- Middle shaft of a two-stage spur drive that rolls a robot's forearm.
- Datum: outer face of the left bearing; lengths to the right.
- Bearings 12 x 28 x 8 at 0 to 8 mm and 62 to 70 mm. The right one is already in the cover when that closes over the shaft.
- Output wheel: module 1.25, 112 teeth, tempered steel, from 40 to 58 mm, its axis 80 mm away.
- A 90-tooth input wheel sits between 14 and 38 mm and must pass on its torque.
- Peak torque at the output wheel: 150 Nm.
- Runs in oil at up to 420 rpm, in both directions.
- The shop can't grind teeth.
- 1,500 needed a year.

An axis distance of 80 mm leaves 16 teeth for the pinion. That is too small to bore for a strong shaft, so pinion and shaft are one piece. It is turned and hobbed from 16MnCr5, then case hardened. So small a part warps little, and only its journals and the input wheel's seat need grinding. The pinion is 22 mm wide and overlaps the wheel by 2 mm at each end.

Torque here is 150 / 7 = 21 Nm. The input wheel is pressed onto a 15 mm seat with 0.025 mm of interference, against the pinion's face; no key weakens the shaft. Beside the pinion, bending is at most 25 Nm over 331 mm³, or 76 MPa.

The left journal is a press fit. The right one is 0.02 mm under 12, so that it slides into its bearing as the cover closes, and is held there by retaining compound.

The model, in CadQuery:

```python
"""Idler shaft, along x. The outer face of the left bearing, the brief's datum, lies at x = 114."""

import math
import cadquery as cq

LEAD = 0.5  # lead-in chamfer of seats and shafts
TIGHT = 0.025
PUSH = 0.02  # play of the right journal in its bearing, where retaining compound holds it


def polar(radius, angle):
    return (radius * math.cos(math.radians(angle)), radius * math.sin(math.radians(angle)))


module, teeth, start, end = 1.25, 16, 152, 174
backlash = 0.025  # off each tooth
tip = module * teeth / 2 + module
IDLER_BEARINGS = (114, 176)


def flank(module, teeth, backlash):
    """One flank of an involute tooth from root to tip: (radius, degrees from the tooth's middle)."""
    r, pressure = module * teeth / 2, math.radians(20)
    base, root = r * math.cos(pressure), r - 1.25 * module
    involute = lambda radius: math.tan(math.acos(base / radius)) - math.acos(base / radius)
    half = (math.pi * module / 2 - backlash) / (2 * r) + involute(r)
    points = [(radius, math.degrees(half - involute(radius))) for radius in (base + (r + module - base) * f for f in (0, 0.15, 0.4, 0.7, 1))]
    return [(root, points[0][1])] + points


left, right = IDLER_BEARINGS
left_journal, body = 12 / 2, (15 + TIGHT) / 2
collar, right_journal = 15 / 2, (12 - PUSH) / 2

shaft = (
    cq.Workplane("XY")
    .polyline([
        (left, 0),
        (left, left_journal - LEAD),
        (left + LEAD, left_journal),
        (left + 8, left_journal),
        (left + 8, body - LEAD),
        (left + 8 + LEAD, body),
        (start, body),
        (start, tip - LEAD),
        (start + LEAD, tip),
        (end - LEAD, tip),
        (end, tip - LEAD),
        (end, collar),
        (right - LEAD, collar),
        (right, collar - LEAD),
        (right, right_journal),
        (right + 8 - LEAD, right_journal),
        (right + 8, right_journal - LEAD),
        (right + 8, 0),
    ])
    .close()
    .revolve(360, (0, 0, 0), (1, 0, 0))
)

# Cuts the teeth into a turned blank; one stands on the first cross axis.
side, step = flank(module, teeth, backlash), 360 / teeth
fall = [polar(radius, angle) for radius, angle in side]
rise = [polar(radius, step - angle) for radius, angle in side]
gap = (
    cq.Workplane("YZ", origin=(start - 1, 0, 0))
    .moveTo(*fall[0])
    .lineTo(*fall[1])
    .spline(fall[2:], includeCurrent=True)
    .lineTo(*polar(tip + 1, step / 2))
    .lineTo(*rise[-1])
    .spline(rise[-2:0:-1], includeCurrent=True)
    .lineTo(*rise[0])
    .close()
    .extrude(end - start + 2)
)
for k in range(teeth):
    shaft = shaft.cut(gap.rotate((0, 0, 0), (1, 0, 0), k * step))

result = shaft
```
